- Lid over the hollow arm of a tilting lamp head. Cooling air and cables run inside, among them the lamp's two screened 3 kV leads, so it must close flat all round and be earthed. The arm is screwed to the head's earthed rear panel. Datum: tilt axis; rear and up positive, mm.
- Arm's outline: a radius of 55 round the axis, joined by 8 mm fillets to a straight part from 35 before the axis to 45 behind it, which ends 88 up.
- The hollow is open at the top. Its rim is 8 wide round the axis and 10 wide on the straight sides.
- M3 threads in the rim: three on radius 51, at 190°, 270° and 350° from the rear, turning upward; one at 30 before and 58 up; one at 40 behind and 50 up.
- The head's shell passes close outside, so nothing may stand more than 4 mm above the rim.
- Opened to reach cables, once the mains has been unplugged for a minute. Load: light suction only. 150 a year.

A flat lid under light suction needs little strength, so the closing height and the screws decide it. It is laser-cut from 3 mm 5052 sheet and follows the arm's outline exactly, so the two read as one piece.

Nothing may stand far out, so the five M3 screws are countersunk. Each hole is 3.4 mm, opened to 6.8 mm at 90°, which takes 1.7 mm of the thickness and leaves 1.3 mm under the head. In 2 mm sheet only 0.3 mm would be left.

The holes follow the rim's threads: three round the bottom and one on each side. The top edge is left free, because the hollow is open there. Powder coat matches it to the arm, but all over it would leave the lid without a sure earth, with 3 kV leads close behind. The five countersinks are therefore masked before coating, so that the steel screws earth the lid through the arm. The arm's designer is asked to mask its threads too: the five M3 in the rim, and those for the screws from the rear panel. With the lid screwed on, check for less than 0.1 ohm from lid to rear panel.

The head's shell covers the two upper screws. Once face and shell are off, the lid comes off with one 2 mm key.

CAD program (CadQuery, mm):

```python
"""Cheek cover. x runs outward along the tilt axis, y to the rear and z up; the arm's rim lies at x = 125."""

import math
import cadquery as cq

FACE_Y = -38
PANEL_T = 3
ROD_L = 80
BACK_Y = FACE_Y + PANEL_T + ROD_L  # rear edge of the arm's straight part
CHEEK_R, CHEEK_TOP, CHEEK_X = 55, 88, 128
COVER_T = 3
DUCT_R = 47
CLEAR = {3: 3.4, 4: 4.5, 5: 5.5, 6: 6.6, 8: 9, 12: 13}
SUNK = {3: 6.8, 4: 9}  # countersinks for ISO 10642


def around(radius, angles):
    return [(radius * math.cos(math.radians(a)), radius * math.sin(math.radians(a))) for a in angles]


COVER_SCREWS = [*around((CHEEK_R + DUCT_R) / 2, (190, 270, 350)), (FACE_Y + PANEL_T + 5, 58), (BACK_Y - 5, 50)]


def cheek(start, end):
    """The arm's outline: round the tilt axis, and straight up from there."""
    front, back = FACE_Y + PANEL_T, BACK_Y
    return (
        cq.Workplane("YZ", origin=(start, 0, 0))
        .moveTo(front, CHEEK_TOP)
        .lineTo(front, math.sqrt(CHEEK_R**2 - front**2))
        .threePointArc((0, -CHEEK_R), (back, math.sqrt(CHEEK_R**2 - back**2)))
        .lineTo(back, CHEEK_TOP)
        .close()
        .extrude(end - start)
        .edges("|X and (not >Z)")
        .fillet(8)
    )


cover = (
    cheek(CHEEK_X - COVER_T, CHEEK_X)
    .copyWorkplane(cq.Workplane("YZ", origin=(CHEEK_X, 0, 0)))
    .pushPoints(COVER_SCREWS)
    .cskHole(CLEAR[3], SUNK[3], 90)  # masked before coating: the screws earth the lid
)

result = cover
```
